Inside each boom, something has to join a lift motor's metal saddle to the boom's tube. Four per aircraft, 400 a year.

Datum: the motor's centre, y along the boom, z up from the floor.

- Tube: 36 mm outside, axis at z 441, running right through. It may not be drilled.
- Boom skin: 55 mm wide, z 401 to 480, rounded, 1.2 mm thick. It has a notch for the saddle, y −50.6 to 50.6, open above z 464.8.
- Saddle: underside at z 465, legs down both outer sides. Four M3 screws enter from the sides at y ±35, z 440.5, and must come out for service.
- Three motor leads and cooling air rise from the keel, round the tube, and up through the saddle's middle.

The motor pulls up with 200 N and twists with 7 N·m. Close the notch against the weather as far as the leads allow.

The tube can't be drilled, so the load has to reach it through glue. I use two full rings joined by a frame, printed in PA12 as one piece; the rounded boom section and the open middle then need no tooling.

Each ring is 25.6 mm long with a 36.3 mm bore, leaving 0.15 mm all round for glue. Two rings give about 5,800 mm² of bond, so 200 N makes only 0.035 MPa.

The side screws sit at the rings. Each takes 50 N of lift and about 39 N of twist, 63 N together. Their 4 mm holes take brass M3 inserts, since the saddle comes off for service.

Between the rings the middle is open from keel to saddle, 56 mm along the boom, for leads and air. Two side rails, 7 mm deep, tie the rings together just under the saddle. The block runs 3 mm past the notch at both ends, where it is bonded under the skin and closes the edge.

CAD program (CadQuery, mm):

```python
"""Seat block."""

import math
import cadquery as cq

WALL = 1.2
SEAM = 0.085  # half the bond line between two skins
BOND = 0.14  # bond line round ribs and formers
GAP = 0.6  # round hatches and between parts that come apart
POD_DRAFT = 1.5
BOOM_HALF, BOOM_LOW, BOOM_TOP, BOOM_FULL = 27.5, 401, 480, 2.4
BOOM_MID = (BOOM_LOW + BOOM_TOP) / 2
SEAT_L = 100
SEAT_Z = 468
SEAT_T = 3
TUBE_D = 36
TUBE_Z = 441
RING_WALL = 2.4
SEAT_SCREWS = (-35, 35)
SEAT_HALF = BOOM_HALF + 0.4
tan, sin, cos = (lambda a, f=f: f(math.radians(a)) for f in (math.tan, math.sin, math.cos))


def steps(a, b, count):
    return [a + (b - a) * k / count for k in range(count + 1)]


def inset(points, by):
    """A closed flat ring of (u, v) points, moved inward."""
    turn = math.copysign(1, sum(a[0] * b[1] - a[1] * b[0] for a, b in zip(points, points[1:] + points[:1])))
    ways = [
        (cq.Vector(points[(k + 1) % len(points)]) - cq.Vector(points[k - 1])).normalized() * (turn * by)
        for k in range(len(points))
    ]
    return [(p[0] - w.y, p[1] + w.x) for p, w in zip(points, ways)]


def block(x, y, z):
    return cq.Workplane(origin=(x[0], y[0], z[0])).box(x[1] - x[0], y[1] - y[0], z[1] - z[0], centered=False)


def rod(d, half_length):
    """A rod along the tube's axis."""
    plane = cq.Plane(origin=(0, 0, TUBE_Z), xDir=(0, 0, -1), normal=(0, 1, 0))
    return cq.Workplane(plane).circle(d / 2).extrude(half_length, both=True)


def quarter(power, count):
    """Across and up, 0 to 1, of a quarter of a full oval, from its side to its top."""
    turns = [90 * (t + 0.06 * min(power - 2, 2) * math.sin(2 * math.pi * t) / 2) for t in steps(0, 1, count)]
    return [(cos(a) * (r := (abs(cos(a)) ** power + abs(sin(a)) ** power) ** (-1 / power)), sin(a) * r) for a in turns]


def oval(half, low, top, power):
    """Half a boom section as (x, z), from top to bottom."""
    mid, high, points = (low + top) / 2, (top - low) / 2, quarter(power, 8)
    return [(half * a, mid + b * (high - tan(POD_DRAFT) * half * a)) for a, b in points[::-1] + [(a, -b) for a, b in points[1:]]]


SEAT_UNDER = SEAT_Z - SEAT_T


def ring_section(half, by):
    """A whole section from its port half (x, z), moved inward."""
    ring = inset(half + [(-x, z) for x, z in half[-2:0:-1]], by)
    port, starboard = ring[:len(half)], ring[len(half) - 1:] + ring[:1]
    return (
        cq.Workplane("XZ")
        .spline(port, parameters=list(range(len(port))))
        .spline(starboard, parameters=list(range(len(starboard))))
        .close()
    )


def boom_room():
    return ring_section(oval(BOOM_HALF + SEAM, BOOM_LOW, BOOM_TOP, BOOM_FULL), WALL + BOND)


def make_seat_block():
    """Two rings, bonded round the tube, take the seat's screws and close the notch. The phase leads come up between them."""
    half, inner = SEAT_L / 2 + GAP, SEAT_SCREWS[1] - 7
    screws = (
        cq.Workplane("YZ", origin=(0, 0, BOOM_MID))
        .pushPoints([(y, 0) for y in SEAT_SCREWS])
        .circle(4 / 2)
        .extrude(SEAT_HALF + SEAT_T, both=True)
    )
    return (
        boom_room()
        .extrude(half + 3, both=True)
        .cut(block((-40, 40), (-half, half), (SEAT_UNDER - 0.05, 500)))
        .cut(block((-19.5, 19.5), (-half + 1, half - 1), (TUBE_Z + 7, 500)))
        .cut(block((-40, 40), (-60, 60), (380, TUBE_Z - 7)))
        .union(rod(TUBE_D + 0.3 + 2 * RING_WALL, half + 3))
        .cut(block((-40, 40), (-inner, inner), (380, SEAT_UNDER - 7)).edges("|X").fillet(8))
        .cut(block((-19.5, 19.5), (-inner, inner), (TUBE_Z, 500)))
        .cut(rod(TUBE_D + 0.3, 60))
        .cut(screws)
    )


result = make_seat_block()
```
